The top of a cleanroom robot's first arm has a service opening over the shoulder joint's screws. It needs a removable closure.

- The opening lies in a round recess, 104.4 mm in diameter and 3.8 mm deep from the arm's flat top.
- A flat gasket on the recess floor takes up 0.8 mm when squeezed.
- The floor has four M3 threads on a 94 mm circle, at 45° to the arm's length.
- Below the opening, 87 mm wide, screw heads rise to 0.2 mm under the recess floor.
- Nothing may stand above the arm's top, which is wiped daily with disinfectant.
- There is no load but a hand's pressure.
- 600 a year; it comes off for greasing and for motor changes.

With the gasket squeezed, 3.8 - 0.8 = 3 mm remains, so a flat 3 mm disc finishes flush with the arm. Its underside then clears the screw heads by 1 mm.

I make it 104 mm in diameter. That leaves 0.2 mm all round, enough to drop it in by hand but too narrow to collect much dirt. It is too narrow for a blade as well, so once the screws are out, the disc is lifted with a suction cup on its smooth top.

Four 3.4 mm holes match the threads. They are countersunk to 6.8 mm, so flat-head screws sit flush too. The countersink is only 1.7 mm deep, which leaves 1.3 mm of straight hole under it.

Aluminium 5052-H32 sheet resists the cleaning agents and takes paint well. The disc is laser-cut, then drilled and countersunk in a jig. Turning it from bar would waste material for no gain, as it has no step or pilot.

The part in CadQuery (millimetres):

```python
"""Shoulder cap; z = 0 is its underside, on the gasket, and its top at z = 3 is flush with the arm's."""

import math
import cadquery as cq


def polar(r, degrees):
    return (r * math.cos(math.radians(degrees)), r * math.sin(math.radians(degrees)))


def circle_of(r, count, first=0):
    """The places of a bolt circle."""
    return [polar(r, first + 360 * k / count) for k in range(count)]


CLEARANCE = {3: 3.4, 4: 4.5, 5: 5.5, 6: 6.6, 10: 11}
COUNTERSINK = {3: 6.8, 4: 9.1}
SHOULDER_CAP_R = 52
SHOULDER_CAP_T = 3
SHOULDER_CAP_SCREWS = circle_of(47, 4, 45)

cap = (
    cq.Workplane("XY")
    .circle(SHOULDER_CAP_R)
    .extrude(SHOULDER_CAP_T)
    .faces(">Z")
    .workplane(origin=(0, 0, SHOULDER_CAP_T))
    .pushPoints(SHOULDER_CAP_SCREWS)
    .cskHole(CLEARANCE[3], COUNTERSINK[3], 90)
)

result = cap
```
